A servo reads its output angle from a disc magnet, 4 mm across and 2 mm thick, magnetised across its diameter. This part holds the magnet on the lower end of the steel output shaft. Take the shaft's end face as datum. The shaft is 6 mm across there and has a centre hole 3 mm across and 3.5 mm deep. A thin ball bearing is pressed on the shaft right outside that hole, so the shaft must not grow. The magnet's free face has to stand 2.7 mm below the datum, to suit the sensor. The bore round the part is 11.4 mm across. It turns with the shaft, carries no load, and works from -20 °C up to a warm housing at 60 °C ambient. We build 3,000 servos a year with one each.

The shaft is steel and would short the magnet's field if the two touched. The carrier is therefore brass, and keeps 0.7 mm of it between magnet and shaft.

It is a simple turned part: a cup 5.6 mm across and 2.7 mm high, with a stem on its back. The cup is smaller than the shaft, so it stays off the bearing. The magnet sits flush in a pocket 4.1 mm across and 2 mm deep, which leaves a wall of 0.75 mm and room for adhesive.

The stem is 2.97 mm across, a slip fit in the 3 mm hole. A pressed stem would swell the shaft under the bearing, so it is bonded. At 2.5 mm long it leaves 1 mm of the hole free for surplus compound. Chamfers of 0.3 mm ease the stem in and break the cup's rim.

CAD program (CadQuery, mm):

```python
"""Magnet carrier. Brass, so that the steel shaft doesn't short the magnet's field; bonded, so that its stem doesn't swell the journal.
Origin in the magnet's free face, stem upward; the shaft's end face, the brief's datum, lies at z = 2.7."""

import cadquery as cq

LEAD_IN = 0.3
BOND_PLAY = 0.03  # for retaining compound, good to 180 C
MAGNET_HEIGHT = 2
MAGNET_SEAT_D = 4.1
CARRIER_D = 5.6
CARRIER_HEIGHT = 2.7
STEM_D = 3
STEM_LENGTH = 2.5

carrier = (
    cq.Workplane("XY")
    .circle(CARRIER_D / 2)
    .extrude(CARRIER_HEIGHT)
    .faces("<Z")
    .edges()
    .chamfer(LEAD_IN)
)
stem = (
    cq.Workplane("XY", origin=(0, 0, CARRIER_HEIGHT))
    .circle((STEM_D - BOND_PLAY) / 2)
    .extrude(STEM_LENGTH)
    .faces(">Z")
    .edges()
    .chamfer(LEAD_IN)
)
magnet_seat = cq.Workplane("XY").circle(MAGNET_SEAT_D / 2).extrude(MAGNET_HEIGHT)

result = carrier.union(stem).cut(magnet_seat)
```
